The thumb of a robot hand hangs on this bracket and swings with it through 75°. Take the vertical swing axis as s 0, with s along the thumb and z from the wrist's end face. A 3 mm shaft, fixed to the bracket, runs in two bushes whose flanges face each other at z 49.3 and 60.7. The thumb's root, 5.9 mm wide, pivots across s at s 8, z 55.5 on a 3 mm screw; a 1.5 mm thick link, 3.1 mm left of centre as one looks out along the thumb, pivots at s 7.5, z 64.5 on a 2 mm screw. Both screws go in from the right, and their ends, M3 over 3 mm and M2 over 2 mm, thread into the bracket's left side. A second such link, lying flat at z 51.5, swings the bracket with up to 290 N on a 2 mm pin 7.3 mm from the axis, 143° anticlockwise from the thumb seen from above. Over that pin a return spring pulls at z 61.1 with up to 13 N, and a fixed lip, from z 53.8 to 55.9, reaches between them to 4.75 mm from the axis. The thumb's pad, 104 mm out, takes 10 N in any direction. Yearly need: 120.

The bracket joins two crossed sets of pivots, so it is milled in one piece from aluminium 7075-T6, with the swing bore and crank cut together.

Between the bush flanges it is 11.3 mm high, with 0.05 mm of play at each end. The shaft slides into a 3.01 mm bore, and an M3 set screw from the thumb's side holds it.

The root sits in a 6 mm gap between cheeks of 3 mm. Ten newtons sideways at 96 mm from this pivot give 960 N mm; over cheeks 9 mm apart that is 107 N each, or 107/(3 × 3) = 12 MPa. A narrow slit beside the centre takes the upper link. The left cheek is tapped M3 for the root's screw, and the 2 mm wall outside the slit M2 for the link's.

The crank is 4.3 mm high with a 1.7 mm slit, leaving 1.3 mm above and below the link: 290/(2 × 2 × 1.3) = 56 MPa. The slit is open at both sides and ends at a rounded nose in front of the shaft, which lets the link swing. Above it a second gap clears the fixed lip, and a horn on top holds the spring's peg.

The part in build123d (millimetres):

```python
"""Swing bracket."""

import math
from build123d import *

def polar(centre, radius, angle):
    return (centre[0] + radius * math.cos(math.radians(angle)), centre[1] + radius * math.sin(math.radians(angle)))


PIN, SHAFT = 2, 3
PRESS = -0.01
SLIP = 0.01
PIN_MOUTH = 2.3
SLIT = 1.7
EYE = 2
SWING_Z = 51.5
SWING_CRANK_R = 7.3
SWING_CRANK_AT = 143  # set against the link's slant, so that the arm is 6.4 at both ends of the swing
SWING_CRANK = polar((0, 0), SWING_CRANK_R, SWING_CRANK_AT)
CRANK_FLOOR, CRANK_FLOOR_R, CRANK_FLARE = polar((0, 0), 1, SWING_CRANK_AT), 2, 26  # the floor of the slit in the crank
HORN_LOW = 56.1
HORN_HIGH = 59
LUG_R = 3.25
LOWER_LUG = 48.8
UPPER_LUG = 61.2
BUSH_FLANGE = 0.5
BRACKET_W, BRACKET_GAP, BRACKET_BOSS, BRACKET_FORK_TOP, LIFT_SLIT_FROM = 12, 6, -4.5, 61.6, 59
BRACKET_LOW, BRACKET_HIGH, BRACKET_FLOOR = LOWER_LUG + BUSH_FLANGE + 0.05, UPPER_LUG - BUSH_FLANGE - 0.05, 4.7
ROOT = (8, 55.5)
LIFT_ANCHOR = (7.5, 64.5)
CHEEK_GAP = 8


def outline(plane, corners):
    """A face through corners (u, v) or (u, v, corner radius)."""
    with BuildSketch(plane) as sketch:
        Polygon(*[c[:2] for c in corners], align=None)
        for u, v, radius in (c for c in corners if len(c) > 2 and c[2]):
            fillet(sketch.vertices().sort_by_distance((u, v))[0], radius)
    return sketch.sketch


def window(plane, u0, u1, v0, v1, radius=0):
    return outline(plane, [(u0, v0, radius), (u1, v0, radius), (u1, v1, radius), (u0, v1, radius)])


def belt(plane, discs):
    """The face that a belt encloses, led anticlockwise round discs (u, v, radius); a negative radius is an inside corner."""
    spans = []
    for (u, v, r), (p, q, t) in zip(discs, discs[1:] + discs[:1]):
        heading = math.degrees(math.atan2(q - v, p - u) - math.asin((t - r) / math.hypot(p - u, q - v)))
        spans.append((polar((u, v), r, heading - 90), polar((p, q), t, heading - 90), heading, t))
    with BuildSketch(plane) as sketch:
        with BuildLine():
            for (start, end, heading, radius), following in zip(spans, spans[1:] + spans[:1]):
                Line(start, end)
                if radius:
                    TangentArc(end, following[0], tangent=polar((0, 0), 1, heading))
        make_face()
    return sketch.sketch


def at_y(y):
    """The plane across y with x and z as its axes; it extrudes toward -y."""
    return Plane.XZ.offset(-y)


def bore(start, along, d, depth, mode=Mode.SUBTRACT):
    add(Solid.make_cylinder(d / 2, depth, Plane(start, z_dir=along)), mode=mode)


def cross_holes(plane, spots, d):
    for spot in spots:
        bore(plane.from_local_coords((*spot, -15)), plane.z_dir, d, 30)


def pin_mouths(face, spots):
    for spot in spots:
        add(Solid.make_cone(PIN_MOUTH / 2, 0, PIN_MOUTH / 2, Plane(face.from_local_coords(spot), z_dir=-face.z_dir)), mode=Mode.SUBTRACT)


def dowel_holes(plane, spots, width):
    """The pin slides through the cheek before the plane and the joint, and is tight in the cheek behind it."""
    cross_holes(plane, spots, PIN + PRESS)
    for spot in spots:
        bore(plane.from_local_coords(spot), plane.z_dir, PIN + SLIP, 15)
    pin_mouths(plane.offset(width / 2), spots)


low, high, half, crank_t = BRACKET_LOW, BRACKET_HIGH, BRACKET_W / 2, 2 * (SWING_Z - BRACKET_LOW)
with BuildPart() as bracket:
    extrude(belt(Plane.XY.offset(low), [(0, 0, 3), (6, 1 - half, 1), (12, -half, 0), (12, half, 0), (6, half - 1, 1)]), 20, dir=(0, 0, 1))
    side_view = [(-4, low, 0), (7, low + 2, 2), (*ROOT, 3), (*LIFT_ANCHOR, 2.4), (LUG_R + 0.8, high, 0), (-4, high, 0)]
    extrude(belt(Plane.XZ, side_view), half, both=True, mode=Mode.INTERSECT)
    extrude(window(Plane.YZ.offset(BRACKET_FLOOR), -BRACKET_GAP / 2, BRACKET_GAP / 2, 40, BRACKET_FORK_TOP, 1.6), 10, mode=Mode.SUBTRACT)
    extrude(window(Plane.YZ.offset(BRACKET_FLOOR), CHEEK_GAP / 2 - SLIT, CHEEK_GAP / 2, LIFT_SLIT_FROM, 70, 0.8), 10, mode=Mode.SUBTRACT)
    extrude(window(at_y(BRACKET_BOSS), 0, 12, BRACKET_FORK_TOP, 70), 5, mode=Mode.SUBTRACT)
    extrude(belt(Plane.XY.offset(low), [(0, 0, 3), (*SWING_CRANK, EYE)]), HORN_HIGH - low, dir=(0, 0, 1))  # crank and horn
    nose = polar(CRANK_FLOOR, CRANK_FLOOR_R / math.cos(math.radians(CRANK_FLARE)), SWING_CRANK_AT)
    fork = [(*nose, CRANK_FLOOR_R), *(polar(nose, 9, SWING_CRANK_AT + turn) for turn in (90 + CRANK_FLARE, 30, -30, -90 - CRANK_FLARE))]
    extrude(outline(Plane.XY.offset(SWING_Z), fork), SLIT / 2, both=True, mode=Mode.SUBTRACT)
    extrude(outline(Plane.XY.offset(low + crank_t), fork), HORN_LOW - low - crank_t, dir=(0, 0, 1), mode=Mode.SUBTRACT)  # the fixed lip lies between them
    bore((0, 0, low), (0, 0, 1), SHAFT + SLIP, 20)
    bore((0, 0, ROOT[1]), (1, 0, 0), 3, BRACKET_FLOOR)  # a set screw holds the shaft, which slides in and out from below
    dowel_holes(Plane((*SWING_CRANK, SWING_Z), z_dir=(0, 0, -1)), [(0, 0)], crank_t)
    cross_holes(Plane.XZ, [ROOT], SHAFT)  # tapped M3 from y 3 to 6, drawn plain
    cross_holes(Plane.XZ, [LIFT_ANCHOR], PIN)  # tapped M2 from y 4 to 6, drawn plain

result = bracket.part
```
